In a plate imaging cabinet, an upright wall parts the dark chamber in front from the wiring bay behind.

Datum: x from the middle, z up from the bench, in mm.
- Side walls 440 apart; base top z 55; ceiling underside z 545.
- Deck edge in front: M4 threads at z 169, x −180, 0, 180.
- Cross member behind: M4 threads at z 535, x ±180.
- A wiring harness passes at (−125, 100), with a plug that needs a grommet of 24 bore, for a 30 hole in 2 mm sheet.
- One lamp lead passes at (−125, 410) in a closed grommet for a 16 hole.
- Five lead clips on the rear face, each on an M4 press-in stud (4.0 hole): (−140, 260), (−140, 440), (160, 260), (160, 440), (−90, 300).
- Mains wiring lies behind, so the wall has its own earth lead, whose M4 ring lug goes on a weld stud M4 × 10 on the rear face at (110, 130).
- It must reflect little light.
- Yearly need: 20.

Nothing loads this wall except leads and their clips, so I cut it flat from 2 mm steel by laser. The thickness also suits the grommets and gives press-in studs something to bite. Matt black powder coat keeps it from throwing light back on the plate.

The sheet is 439 × 489 mm, 0.5 mm short of its neighbours on all four sides, so it drops in without fitting.

Five 4.5 mm holes take the M4 screws into deck and cross member, which hold it near the top and at the deck. The harness hole is 30 mm, so that the finished plug can pass and the harness need not be wired in place. The lamp lead gets only 16 mm. The studs mean that clips go on from the rear with no screw point showing in the chamber.

The earth stud needs no hole, so the program does not show it. It must be welded to the rear face before coating, with its thread and flange masked, because powder coat insulates and a loose mains wire could otherwise make the wall live.

CAD program (FreeCAD, mm):

```python
"""Chamber wall, drawn flat: y is the height over the bench, and z runs from the front face to the rear."""

import FreeCAD as App
import Part
from FreeCAD import Vector

WIDTH = 460
LENGTH = 610
CHEEK_T = 10
HALF = WIDTH / 2 - CHEEK_T  # middle to a cheek's inner face
BOTTOM = 40  # bench to the underside of cheeks and base
SHEET = 2
PANEL_W = 2 * HALF - 1
CLEAR = {3: 3.4, 4: 4.5, 5: 5.5, 6: 6.6}  # clearance holes
BACK_Y, BACK_TOP = 26, 672
BASE_T = 15
BASE_TOP = BOTTOM + BASE_T
BASE_REAR = BACK_Y + SHEET
FRONT_Y = LENGTH - 4  # front edge of base and deck
UPPER_SCREW_Z = 633
CHAMBER_L, CHAMBER_H = 390, 370
DECK_TOP, DECK_T = 175, 12
DECK_MID = DECK_TOP - DECK_T / 2
DECK_REAR = FRONT_Y - CHAMBER_L - 10
WALL_Y = DECK_REAR - SHEET
CEILING_Z = DECK_TOP + CHAMBER_H
INNER_SCREW_X = (-180, 0, 180)
PROFILE = 20
MEMBERS = {  # y and z of each cross member
    "back": (BASE_REAR + PROFILE / 2, UPPER_SCREW_Z),
    "top": (110, BACK_TOP - PROFILE / 2),
    "wall": (WALL_Y - PROFILE / 2, CEILING_Z - PROFILE / 2),
    "lintel": (560, CEILING_Z - PROFILE / 2),
}
NUT_X = (-180, 180)
RING_Z = DECK_TOP + 150
RING_R = 125
RING_H = 25
LEAD_X = 150
GROMMET_HOLE = 16
HARNESS_HOLE = 30
WALL_GROMMETS = [(-125, 100), (-RING_R, RING_Z + RING_H + 60)]
CLIP_HOLE_AT = 10
CLIP_Z, RING_CLIP = (260, 440), (-100, 300)
CLIPS = [(side * LEAD_X, z) for side in (-1, 1) for z in CLIP_Z] + [RING_CLIP]
CLINCH_HOLE = {"nut M4": 5.4, "standoff M3": 4.2, "stud M3": 3, "stud M4": 4}
WALL_STUDS = [(x + CLIP_HOLE_AT, z) for x, z in CLIPS]


def pierce(sheet, d, centres):
    """Round holes through the sheet."""
    return sheet.cut([Part.makeCylinder(d / 2, SHEET + 2, Vector(x, y, -1)) for x, y in centres])


bottom, top = BASE_TOP + 0.5, CEILING_Z - 0.5
part = Part.makeBox(PANEL_W, top - bottom, SHEET, Vector(-PANEL_W / 2, bottom, 0))
part = pierce(part, CLEAR[4], [(x, DECK_MID) for x in INNER_SCREW_X] + [(x, MEMBERS["wall"][1]) for x in NUT_X])
part = pierce(part, HARNESS_HOLE, WALL_GROMMETS[:1])
part = pierce(part, GROMMET_HOLE, WALL_GROMMETS[1:])
part = pierce(part, CLINCH_HOLE["stud M4"], WALL_STUDS)

result = part
Part.show(result)
```
